An upright axle in a kit car turns in a cross rod and carries a gear above it. Something must hold that gear at its height.

Heights are from the rod's top face. The gear's hub ends at 10.1 mm. Its end face is 10.2 mm across, with an 8.2 mm mouth, and four 2.2 mm core holes cut into it, centred 4.5 mm from the axis. The rod is 9.9 mm wide there, and its bearing hole has an 8.4 mm mouth. A second gear grips the axle under the rod, with its hub 0.2 mm below the rod's underside. The axle is cross-shaped, 7.6 mm across, and turns at about 300 rpm with very little torque, so drag matters.

The child threads the piece over the axle, then presses the gear down against it with up to 35 N. Nothing else comes within 20 mm of the axle between rod and gear. One per car, 30,000 a year.

A plain ring does this, loose on the axle. It is 9.9 mm high, which leaves 0.2 mm in the 10.1 mm gap. But pressing the gear down against the ring closes that gap, and can pinch ring and rod between the two gears, so that the shaft drags. No height of ring prevents this. The kit's instructions must tell the child to draw the gear back up by about 0.2 mm after pressing it on, until the ring turns freely.

The bore is 7.8 mm at half height and opens to 8.0 mm toward the ends. It clears the axle's ribs by 0.1 mm a side or more and comes off a mould parted in the middle. Both ends are alike, so either way up is right.

The outside is 14 mm, wider than the rod and easy to pick up. The flat of each end runs from 8.6 to 12.8 mm across, so it bridges the rod's bearing mouth. It meets the hub on a ring from 8.6 to 10.2 mm, about 17 mm² without the four core holes, and 35 N on that is 2.1 MPa. Moulded ABS takes this with ease.

The model, in FreeCAD:

```python
"""Spacer. Holds the gear at its height above the cross rod. z = 0 is the ring's middle, 4.95 above its underside."""

import FreeCAD as App
import Part
from FreeCAD import Vector

PITCH = 10  # hole spacing, and the section of every rod
HOLE = 7.8
LEAD_IN = 0.3
PLAY = 0.1  # the ring is this much lower than the hole spacing
SPACER, SPACER_HIGH = 14, PITCH - PLAY


def turned(*outline):
    """A body of revolution about Z from (radius, height) corners."""
    points = [Vector(x, 0, z) for x, z in outline]
    face = Part.Face(Part.makePolygon(points + points[:1]))
    return face.revolve(Vector(0, 0, 0), Vector(0, 0, 1), 360)


r, bore, h = SPACER / 2, HOLE / 2, SPACER_HIGH / 2
upper = [(r, 0), (r - 0.1, h - 0.5), (r - 0.6, h), (bore + 0.1 + LEAD_IN, h), (bore + 0.1, h - LEAD_IN), (bore, 0)]
lower = [(x, -z) for x, z in reversed(upper[1:-1])]

result = turned(*upper, *lower)
Part.show(result)
```
